Two peeling stations stand side by side with a 1.5 mm steel wall between them. The wall has sight slots, and someone loading one station must not be able to put a finger through to the other while it runs.

What is needed is a see-through cover for those slots:

- Nine level slots, each 240 × 24 mm with round ends, 38 mm apart in height.
- Four 6.6 mm holes in the wall for M6 screws: 105 mm to either side of the slots' middle, 34 mm below the centre of the lowest slot and 338 mm above it.
- Large washers, 18 mm across, sit on the cover.
- Juice and peel are thrown at it; it is hosed with water 40 °C warmer than the room.
- It must survive a knock from a dropped melon.
- 25 a year.

Clear, tough and cheap to cut in small numbers points to polycarbonate sheet, routed to outline. Acrylic would be as clear, but cracks more easily under a blow and round its screws. The sheet is 5 mm thick, and the steel webs between the slots back it from one side.

One pane covers all nine slots, because nine small ones would mean nine sets of edges to clean. It measures 252 × 400 mm: 6 mm past the slots' ends, and 36 mm past the top and bottom slots, where the four outer screws go. Their holes lie 14 mm from the upper and lower edges, so the 18 mm washers rest fully on the pane and stay off the slots.

In the hot wash, the pane grows about 0.7 mm more than the steel over the 372 mm between screws. The 7.5 mm holes give each M6 screw 0.75 mm all round. Corners are rounded to 8 mm.

The pane has to keep fingers out from both sides. Pushed away from the webs, it is held only by its screws. With 3 mm sheet and the four outer screws alone, 50 N at mid-height would bow it 50 × 372³ / (192 × 2300 × 567) = 10 mm off the wall even with its ends held rigid, and more at its edge, so a finger could get past the 6 mm lap. That is why the sheet is 5 mm thick and has four more 7.5 mm holes, 105 mm to either side of the middle, 95 and 209 mm above the centre of the lowest slot. The wall's designer is asked for four 6.6 mm holes to match in the webs. The washers there overlap the slots by 2 mm above and below, but still rest fully on the pane. The screws are then at most 129 mm apart along the sides, and 210 mm along the top and bottom. A fingertip's push is carried by only part of the pane: even with its ends free to tilt, a 50 mm strip at the side bows 50 × 129³ / (48 × 2300 × 521) = 1.9 mm, and a 100 mm strip at the top or bottom, where the edge lies further from the slot, 50 × 210³ / (48 × 2300 × 1042) = 4 mm. Neither gap lets a finger past.

The part in build123d (millimetres):

```python
"""Divider pane. x = 0 is the slots' middle; y is the height above the floor, with the lowest slot's centre at y = 1280."""

from build123d import *

WIDE = {4: 5, 5: 6, 6: 7.5, 8: 10}  # clearance holes by thread size, wide enough for the pane to grow
WALL_SLOTS = dict(length=72, height=24, pitch=0, columns=1, rise=38, rows=9, first=1280)
DIVIDER_SLOTS = {**WALL_SLOTS, "length": 240}
PANE_T, PANE_Z, PANE_SCREW_Z, PANE_LAP = 5, (1232, 1632), (1246, 1375, 1489, 1618), 6  # the middle screws go through the wall's webs
UP = (0, 0, 1)
RIGHT = (1, 0, 0)
REAR = (0, 1, 0)
STANDING = (Align.CENTER, Align.CENTER, Align.MIN)
CUT = Mode.SUBTRACT


def aim(at, z, x=None):
    """The place at a point whose z axis runs along z."""
    if x is None:
        x = REAR if abs(Vector(z).X) > 0.9 else RIGHT
    return Plane(origin=Vector(at), x_dir=x, z_dir=z).location


def block(x, y, z, radius=0, mode=Mode.ADD):
    """A block between pairs of coordinates, its upright corners rounded."""
    with BuildSketch(Plane.XY.offset(min(z))) as plan:
        with Locations((sum(x) / 2, sum(y) / 2)):
            Rectangle(abs(x[1] - x[0]), abs(y[1] - y[0]))
        if radius:
            fillet(plan.vertices(), radius)
    extrude(plan.sketch, abs(z[1] - z[0]), mode=mode)


def span(size, middle=0):
    return (middle - size / 2, middle + size / 2)


def rounds(d, points, way, length, mode=Mode.ADD):
    with Locations(*[aim(p, way) for p in points]):
        Cylinder(d / 2, length, align=STANDING, mode=mode)


def drill(d, points, way, depth):
    rounds(d, points, way, depth, CUT)


def pane_screws(pattern, middle=0):
    return [(x, z) for x in span(pattern["length"] - 30, middle) for z in PANE_SCREW_Z]


pattern = DIVIDER_SLOTS

with BuildPart() as pane:
    block(span(pattern["length"] + 2 * PANE_LAP), PANE_Z, (0, PANE_T), 8)
    drill(WIDE[6], pane_screws(pattern), UP, PANE_T)

result = pane.part
```
